A combat robot's weapon motor hangs by its base from this part, which sits on a metal ring on the deck. Datum: motor axis, ring's top face; x points aft, away from the weapon.

- Ring: 37 mm bore, 50 mm across at the top. Eight M3 screws with 5.5 mm low heads stand on a 43.5 mm circle, the first at 22.5° from x.
- Motor base: 33 mm across, with four M2.5 threads 5.5 mm deep on a 21.5 mm circle, at 45° from x. The 4 mm shaft's end stands 0.8 mm proud, in a 9 mm recess with a clip.
- To tension the belt, the motor must shift 0.75 mm each way along x, and then be locked. The belt pulls with 90 N towards the weapon; a stop screw in the ring helps to hold it.
- The motor's heat should pass into the ring.
- The robot also runs upside down: nothing higher than 6 mm, heads included.

The belt needs a motor that moves, so the adjustment is built into the disc: eight slots, 3.2 mm wide, all parallel to x, let it slide 0.75 mm each way under the ring's screws. The 5.5 mm heads overlap each slot's sides by more than 1 mm and lock it.

It is a flat part with slots, so it is laser cut, from 2 mm 7075-T6. Aluminium carries the motor's heat out to the ring, on which the disc lies all round. Disc and low heads together stand 4 mm high.

The diameter is 50 mm, like the ring's top. That leaves just under 1 mm of metal outside the outermost slots. The motor's screws are countersunk, so their heads lie flush, and an M2.5 x 6 reaches 4 mm into the base. There are eight such holes, of which the motor uses four. An 11.5 mm hole in the middle clears the shaft's end and its clip.

The model, in OpenSCAD:

```openscad
// Motor disc.

$fn = 192;

M25_HOLE = 2.7;
DISC_D = 50;
DISC_T = 2;
DISC_BORE = 11.5;
RIM_PCD = 43.5;
RIM_COUNT = 8;
RIM_START = 22.5;
RIM_SLOT_W = 3.2;
RIM_SLIDE = 0.75;  // the disc slides this far each way under its screws' heads
BASE_PCD = 21.5;
BASE_HOLES = 8;
BASE_HEAD = 4.7;

eps = 0.01;

function polar(radius, angle) = [radius * cos(angle), radius * sin(angle)];

function circle_of(pcd, count, start = 0) =
    [for (k = [0 : count - 1]) polar(pcd / 2, start + 360 * k / count)];

RIM_HOLES = circle_of(RIM_PCD, RIM_COUNT, RIM_START);

module rim_slot() {
    hull()
        for (x = [-RIM_SLIDE, RIM_SLIDE])
            translate([x, 0]) circle(d = RIM_SLOT_W);
}

module disc_outline() {
    difference() {
        circle(d = DISC_D);
        circle(d = DISC_BORE);
        for (p = RIM_HOLES)
            translate(p) rim_slot();
    }
}

// 90 degree countersink, its head flush with the top of the disc
module base_hole() {
    translate([0, 0, -eps])
        cylinder(h = DISC_T + 2 * eps, d = M25_HOLE);
    translate([0, 0, DISC_T - BASE_HEAD / 2])
        cylinder(h = BASE_HEAD / 2 + eps, r1 = 0, r2 = BASE_HEAD / 2 + eps);
}

module disc() {
    difference() {
        linear_extrude(DISC_T) disc_outline();
        for (p = circle_of(BASE_PCD, BASE_HOLES))
            translate(p) base_hole();
    }
}

disc();
```
